A small blower sucks solvent vapour out of a duct. This seal closes the gap between them, so that no vapour gets to the electrics around.

- The duct's top is a flat sheet with a 58 mm hole. The blower's flat underside has a 58 mm inlet on the same axis, 3.7 mm above the sheet.
- The sheet is flat to 44 mm from the axis.
- The blower is lowered onto two studs and fixed with nuts; its ears set the gap, not the seal.
- Pressure difference about 5 mbar. Warm hexane, acetone and dichloromethane vapour, some condensate.
- It must stay in place while the blower is fitted or changed.
- 200 a year.

Nothing here guides a moulded ring or needs one, so a flat ring cut from foam sheet will do. Closed cells keep condensate from soaking through, and a fluoroelastomer foam suits hexane, though acetone swells it badly and dichloromethane somewhat, so it must pass a soak test.

At 5 mm free thickness the ring is squeezed to 3.7, by 26%. That takes up an uneven sheet without lifting the blower off its ears. The bore is 60 mm, so the foam stays 1 mm back from both openings and doesn't narrow the flow. The outside is 76 mm: an 8 mm wide face, still 6 mm inside the flat of the sheet.

The foam is self-adhesive on one face and sticks to the duct before the blower comes down.

The part in build123d (millimetres):

```python
"""Blower seal."""

import math
from build123d import *

FOAM_T = 5  # free; the blower squeezes it to 3.7, by 26%
ADD = Mode.ADD
FACE = Plane.XZ


def outline(corners):
    """A sketch from its corners (u, v) or (u, v, radius)."""
    points, runs = [Vector(c[0], c[1]) for c in corners], []
    for k, (p, c) in enumerate(zip(points, corners)):
        back, on = (points[k - 1] - p).normalized(), (points[(k + 1) % len(points)] - p).normalized()
        r, half = c[2] if len(c) > 2 else 0, math.radians(back.get_angle(on)) / 2
        runs.append([p + back * (r / math.tan(half)), p + (back + on).normalized() * (r / math.sin(half) - r), p + on * (r / math.tan(half))] if r else [p])
    edges = []
    for run, after in zip(runs, runs[1:] + runs[:1]):
        edges += [Edge.make_three_point_arc(*run)] if len(run) == 3 else []
        edges += [Edge.make_line(run[-1], after[0])] if (after[0] - run[-1]).length > 1e-6 else []
    return Face(Wire(edges))


def turned(profile, mode=ADD):
    """Revolves corners (radius, z) about z."""
    revolve(FACE * outline(profile), Axis.Z, mode=mode)


with BuildPart() as part:
    turned([(30, 0), (38, 0), (38, FOAM_T), (30, FOAM_T)])

result = part.part
```
